The exhaust of a 950 W vacuum dock leaves through a perforated side wall, and a pad on the baffle behind it should soak up fan noise without choking the air. With the datum at the foot of the baffle's middle, its flat face offers 77 mm of width between two round towers and about 120 mm of height; the perforated wall is 41 mm away, with its holes from 45 to 111 mm up, and from 38 mm in front of the baffle's middle to 66 mm behind it. Warm, slightly dusty air passes whenever the dock empties, and there is one pad on each side, 120,000 a year.

Noise goes straight out through the holes unless what lies behind them absorbs it. Felt does that, tolerates warm air and doesn't shed crumbs as ageing foam can. It is cut from sheet on a steel-rule die.

The pad takes nearly all of the flat face: 76 mm wide, which just clears the towers' rounded roots, and 106 mm high. Set near the baffle's top, it spans the full height of the holes. Along the wall it backs about seven holes in ten; the others lie by the rear tower and have no felt behind them. Its corners are rounded by 4 mm, so they don't lift or fray.

The thickness is a trade between quiet and flow. At 10 mm the felt leaves about 30 mm to the wall for the exhaust, three quarters of the space. A thicker pad would absorb lower notes but narrow the way out. How much quieter the dock becomes is still to be tested.

CAD program (build123d, mm):

```python
"""Sound pad. The origin is the middle of the face that is glued to the baffle, 66 mm above the baffle's foot; Y runs along the pad's height, Z toward the perforated wall."""

from build123d import *

DRAFT = 0.6
PAD = (76, 106, 10)


def pads(width, height, *points, r=0):
    with BuildSketch() as sketch:
        with Locations(*(points or [(0, 0)])):
            RectangleRounded(width, height, r) if r else Rectangle(width, height)
    return sketch.sketch


def solids(sketch, start, end, along="Z", draft=DRAFT):
    """The sketch, full size at start, narrowing by the draft toward end. Along X it is drawn as (y, z), along Y as (x, z)."""
    plane, way = {"Z": (Plane.XY, 1), "X": (Plane.YZ, 1), "Y": (Plane.XZ, -1)}[along]
    bodies = []
    for face in sketch.faces():
        body = Solid.extrude(face, (0, 0, abs(end - start)))
        if draft:
            body = body.draft(body.faces().sort_by(Axis.Z)[1:-1], Plane.XY, draft)
        bodies.append(plane.offset(way * start) * (body if way * (end - start) > 0 else body.mirror(Plane.XY)))
    return bodies


def rise(sketch, start, end, mode=Mode.ADD, along="Z", draft=DRAFT):
    """A drafted extrusion: a wall or boss from its root to its tip, or a pocket from its mouth to its floor."""
    add(solids(sketch, start, end, along, draft), mode=mode)


def straight(sketch, start, end, mode=Mode.ADD, along="Z"):
    rise(sketch, start, end, mode, along, 0)


sketch = pads(*PAD[:2], r=4)
thickness = PAD[2]

with BuildPart() as part:
    straight(sketch, 0, thickness)

result = part.part
```
